A small motor drives a propeller directly, and its rotor must come out for repair. Origin: lower face of the lower bearing, on the axis, z up.

- Two bearings with 3 mm bores sit at z = 0 to 3 and z = 18 to 21. The shaft has to slip through them by hand.
- The rotor cap has a 3.00 mm bore from z = 21.5 to 26.8. It is pressed on, and an M2 set screw at z = 23.4 secures it.
- The propeller's 3 mm collet needs at least 10 mm above the cap.
- Below the lower bearing come a 0.5 mm washer and a 0.6 mm E-clip for a 2.3 mm groove. They sit in a hole 4.5 mm deep.
- Lift is 7.5 N, torque 0.11 N m, speed 11,100 rpm.
- End play should be 0.1 to 0.2 mm.
- 2,000 pieces a year, for dry rooms.

Slipping through the bearings and gripping the cap call for different diameters on one 3 mm shaft. The journal is 2.99 mm and the cap's seat 3.02 mm. Between them a 3.9 mm collar, 0.5 mm high, stops the cap and rests on the upper bearing.

Stainless 420 can be hardened for the bearing and clip faces, and resists rust without a coating. The shaft is turned, given its flat, hardened, and then ground on both sides of the collar.

The clip's groove starts at z = -1.25. Clip and washer take up 1.1 mm, which leaves 0.15 mm of end play. The tail stops at -2.8, inside its hole.

A flat 0.25 mm deep gives the set screw its seat. Torque stresses the round section to 16 x 110/(π x 3³) = 21 MPa, somewhat more at the flat. The tip, at z = 38.7, leaves 11.9 mm for the collet.

CAD program (CadQuery, mm):

```python
"""Motor shaft."""

import cadquery as cq

RING_Z = 4.6
RING_H = 15.7
CAP_H = 5
CAP_HUB_H = 1.5
SHAFT_D, SHAFT_TOP = 3, 38.7
TUBE_TOP = 21
SHAFT_PRESS = 0.02
LEAD_IN = 0.3
JOURNAL_PLAY = 0.01
COLLAR_D = 3.9
COLLAR_H = 0.5
THRUST_T = 0.5
END_PLAY = 0.15
GROOVE_D = 2.3
GROOVE_W = 0.65
CLIP_T = 0.6
SHAFT_TAIL = 2.8
SET_SCREW_Z = 3.1
FLAT_DEPTH = 0.25
FLAT_L = 3.2
CAP_Z = RING_Z + RING_H
CAP_TOP = CAP_H + CAP_HUB_H
JOURNAL_D, CAP_SEAT_D = SHAFT_D - JOURNAL_PLAY, SHAFT_D + SHAFT_PRESS
GROOVE_Z = -THRUST_T - END_PLAY - CLIP_T


def plain_ring(bore, outside, height):
    return cq.Workplane("XY").circle(outside / 2).circle(bore / 2).extrude(height)


def shaft_profiles():
    """Radius and height of what is ground: the journal up to the collar, and from the collar the cap's seat, its lead-in and the tip."""
    journal, seat, collar, top = JOURNAL_D / 2, CAP_SEAT_D / 2, COLLAR_D / 2, CAP_Z + CAP_TOP
    return ([(journal, -SHAFT_TAIL), (journal, TUBE_TOP), (collar, TUBE_TOP)],
            [(collar, TUBE_TOP + COLLAR_H), (seat, TUBE_TOP + COLLAR_H), (seat, top - LEAD_IN), (journal, top), (journal, SHAFT_TOP)])


lower, upper = shaft_profiles()
shaft = (
    cq.Workplane("XZ")
    .polyline([(0, -SHAFT_TAIL), *lower, *upper, (0, SHAFT_TOP)])
    .close()
    .revolve(360, (0, 0, 0), (0, 1, 0))
    .faces("<Z or >Z")
    .edges("%CIRCLE")
    .chamfer(LEAD_IN)
)
groove = plain_ring(GROOVE_D, SHAFT_D + 1, GROOVE_W).translate((0, 0, GROOVE_Z))
flat = cq.Workplane("XY").box(SHAFT_D, SHAFT_D, FLAT_L).translate((SHAFT_D - FLAT_DEPTH, 0, CAP_Z + SET_SCREW_Z))

result = shaft.cut(groove).cut(flat)
```
